The engine's muffler blows downwards, and a short straight pipe has to be held to it. Design what holds the pipe.

The muffler's underside is flat. It has a 25.3 mm outlet and two M6 threads, 24 mm either side of the outlet's centre. The pipe is steel, 25 mm outside with a 1.5 mm wall and 70 mm long, and goes 10 mm up into the outlet. The bolts have flanged heads 14.2 mm across and go in from below, beside the pipe. The deck plate lies 40 mm under the muffler, and the pipe passes through a 31 mm hole in it. The pipe weighs only 60 g, but the engine shakes it at 50 Hz and the joint may reach 400 °C. It should come off with two bolts. 500 a year.

Heat rules out anything but metal, and the pipe is steel, so the flange is S235 too and the two expand alike. It is laser-cut from 4 mm plate, and a recess is then milled into its upper side.

The outline follows what has to fit: an 8 mm radius round each bolt, just wider than the 14.2 mm heads, and a 17.5 mm radius round the pipe, joined by tangents. The opening for the pipe is 25.3 mm wide and runs out through one side, which makes the flange a fork. The bolt holes are 6.6 mm, 48 mm apart.

The fork is there so that the pipe comes off with two bolts. A closed flange welded to the pipe would come free of the muffler, but with the engine on the deck the pipe would stay caught: the flange is 64 mm long and can't drop through the 31 mm hole, and the 70 mm pipe can't rise out of it in 40 mm. A hole big enough for the flange would let clippings up to the hot muffler. So flange and pipe come apart.

The pipe's designer is asked for a collar on the pipe, 30 mm across and 1.5 mm thick, with its upper face 10 mm below the pipe's top. Turned from 30 x 4 mm tube, pipe and collar are one piece. The collar lies in the fork's recess, 30.6 mm across and 1.4 mm deep, on a ledge 2.6 mm thick. It stands 0.1 mm proud, so the bolts press it against the muffler: there it seals without a gasket, and the vibration can't rattle it. The collar may be up to 0.1 mm thicker and the recess up to 0.1 mm shallower, never the other way. With its collar the pipe weighs 63 g, which loads nothing here.

To take the pipe off, let the engine cool, take out the mower's key, so that the electric starter can't turn the blades, and pull the spark plug lead. Then turn the blades clear of the pipe and undo the two bolts. Hold the pipe up, lower the flange off the collar and draw it out sideways, away from the engine. The pipe then drops through the deck's hole, with 0.5 mm to spare round the collar. The service instructions must give this order.

The part in CadQuery (millimetres):

```python
"""Tailpipe flange: a fork that carries the pipe by its collar. The muffler lies toward -z, the engine toward +y."""

import math
import cadquery as cq

SIDES = (-1, 1)  # left, right
PIPE_D = 25
PIPE_BOLTS = 48
PIPE_FLANGE_T = 4
PIPE_COLLAR = (30, 1.5)  # diameter, thickness; it passes the deck plate's 31 mm hole
PIPE_NIP = 0.1  # the collar stands so far out of its recess, and is clamped

bolt_x, ear_r, boss_r = PIPE_BOLTS / 2, 8, PIPE_D / 2 + 5

# where the straight flanks touch the boss and the ears
angle = math.acos((boss_r - ear_r) / bolt_x)
boss_x, boss_y = boss_r * math.cos(angle), boss_r * math.sin(angle)
ear_x, ear_y = bolt_x + ear_r * math.cos(angle), ear_r * math.sin(angle)

flange = (
    cq.Workplane("XY")
    .moveTo(-boss_x, -boss_y)
    .threePointArc((0, -boss_r), (boss_x, -boss_y))
    .lineTo(ear_x, -ear_y)
    .threePointArc((bolt_x + ear_r, 0), (ear_x, ear_y))
    .lineTo(boss_x, boss_y)
    .threePointArc((0, boss_r), (-boss_x, boss_y))
    .lineTo(-ear_x, ear_y)
    .threePointArc((-bolt_x - ear_r, 0), (-ear_x, -ear_y))
    .close()
    .pushPoints([(s * bolt_x, 0) for s in SIDES])
    .circle(6.6 / 2)
    .extrude(PIPE_FLANGE_T / 2, both=True)
)

slot = (
    cq.Workplane("XY")
    .center(0, PIPE_D / 2)
    .slot2D(2 * PIPE_D + 0.3, PIPE_D + 0.3, 90)
    .extrude(PIPE_FLANGE_T, both=True)
)

recess = (
    cq.Workplane("XY")
    .workplane(offset=-PIPE_FLANGE_T / 2)
    .circle((PIPE_COLLAR[0] + 0.6) / 2)
    .extrude(PIPE_COLLAR[1] - PIPE_NIP)
)

result = flange.cut(slot).cut(recess)
```
